- Three of these hold a brake's end plate at a set distance from its electromagnet, and keep the moving armature from turning.
- Between the two faces lie a friction disc 3.4 mm thick, the armature at 3.3 mm, and a working gap that must be 0.2 mm.
- The disc is bonded from three layers, so its thickness varies from brake to brake.
- An M2.5 screw passes through each and clamps it with about 1 kN.
- The armature has notches 4.7 mm wide and slides along these pieces by 0.2 mm at each switching. It pushes sideways with about 38 N in all.
- They stand on the magnet's outer pole, in its field.
- 90,000 a year.

The length sets the brake's gap: 3.4 + 3.3 + 0.2 = 6.9 mm. Since the bonded disc varies, the tube is sawn slightly long and ground in sets of three to suit the disc it goes with. All three then agree and the plate stands parallel.

Stainless 304 is practically non-magnetic. Plain steel on the pole would draw the armature sideways against the spacers and make it drag.

An outside of 4.5 mm leaves the armature 0.2 mm of play in its notches, enough to slide and little enough to limit its turning. The 2.7 mm bore clears the M2.5 screw. That leaves a 0.9 mm wall with 10 mm² of section, so the 1 kN clamp gives about 100 MPa, which 304 bears without yielding.

The model, in CadQuery:

```python
"""Spacer."""

import cadquery as cq

BRAKE_L = 19.6
BRAKE_BACK_AT = 116.5
BRAKE_GAP = 0.2
SPACER_D = 4.5
SPACER_BORE = 2.7
ARMATURE_T = 3.3
PLATE_T = 1.8
DISC_T = 1
LINING_T = 1.2
BRAKE_AT = BRAKE_BACK_AT - BRAKE_L
ARMATURE_AT = BRAKE_AT - BRAKE_GAP - ARMATURE_T
DISC_AT = ARMATURE_AT - LINING_T - DISC_T
PLATE_AT = DISC_AT - LINING_T - PLATE_T
SPACER_L = BRAKE_AT - PLATE_AT - PLATE_T  # ground in sets of three to suit the bonded disc, which sets the gap
outer = SPACER_D
bore = SPACER_BORE
thick = SPACER_L

result = cq.Workplane("XY").circle(outer / 2).circle(bore / 2).extrude(thick)
```
